The cutting height of our towed mower is changed by moving its two ground rollers up or down. Each roller end hangs on one of these pieces, so that's 100 a year.

Datum is the roller's axis. The roller is 55 mm in diameter, and its axle ends in an M6 thread. The mower's frame has two M6 bolts, one 16 mm above the other; at the lowest cut the lower bolt is 38 mm above the axis. We want that setting and two higher ones, in 16 mm steps. Between the roller's spacer and the frame there is a 5 mm gap for your piece. At the lowest cut the deck's underside is 97.5 mm above the axis.

Loads at the axle: 650 N fore and aft when the mower lands on a stone, and 100 N sideways in turns. Wet grass, grit, and a student with a spanner.

Three settings with two bolts need only four holes: 38, 54, 70 and 86 mm above the axis. Each setting uses two neighbouring ones, so the hanger can never swing on a single bolt.

The gap makes it a 5 mm plate. I make it 30 mm wide. At the highest cut the lower bolt is 70 mm from the axle. Fore and aft that gives 45.5 N m and 61 MPa across the hole; sideways 7 N m and 72 MPa. Together they come to 133 MPa, which S355 carries easily, with something left for harder knocks.

The top ends 10 mm above the last hole, at 96 mm, just under the deck at the lowest cut. The bottom ends 15 mm below the axis, so it stays 12 mm off the ground. Corners are rounded to 12 mm so that grass slides past.

All five holes are 6.6 mm. The piece is laser-cut and zinc-plated, since bolts slide over it at every change and paint would chip.

The model, in CadQuery:

```python
"""Roller hanger. Origin: the roller's axis. On the mower x points up, and z away from the roller."""

import cadquery as cq

CLEAR = {3: 3.4, 4: 4.5, 5: 5.5, 6: 6.6, 8: 9, 10: 11, 12: 13, 16: 16.5}  # clearance holes
ROLLER_Z = 60
HANGER, HANGER_BOLT_Z, HANGER_STEP, HANGER_HOLES = (30, 5), 98, 16, 4  # three settings: the blade cuts at 65, 81 or 97

spots = [(HANGER_BOLT_Z - ROLLER_Z + k * HANGER_STEP, 0) for k in range(HANGER_HOLES)]
half, thickness = HANGER[0] / 2, HANGER[1]
length = half + spots[-1][0] + 10

hanger = (
    cq.Workplane("XY")
    .box(length, 2 * half, thickness, centered=(False, True, False))
    .translate((-half, 0, 0))
    .edges("|Z")
    .fillet(12)
    .faces(">Z")
    .workplane(origin=(0, 0, 0))
    .pushPoints([(0, 0), *spots])
    .hole(CLEAR[6])
)

result = hanger
```
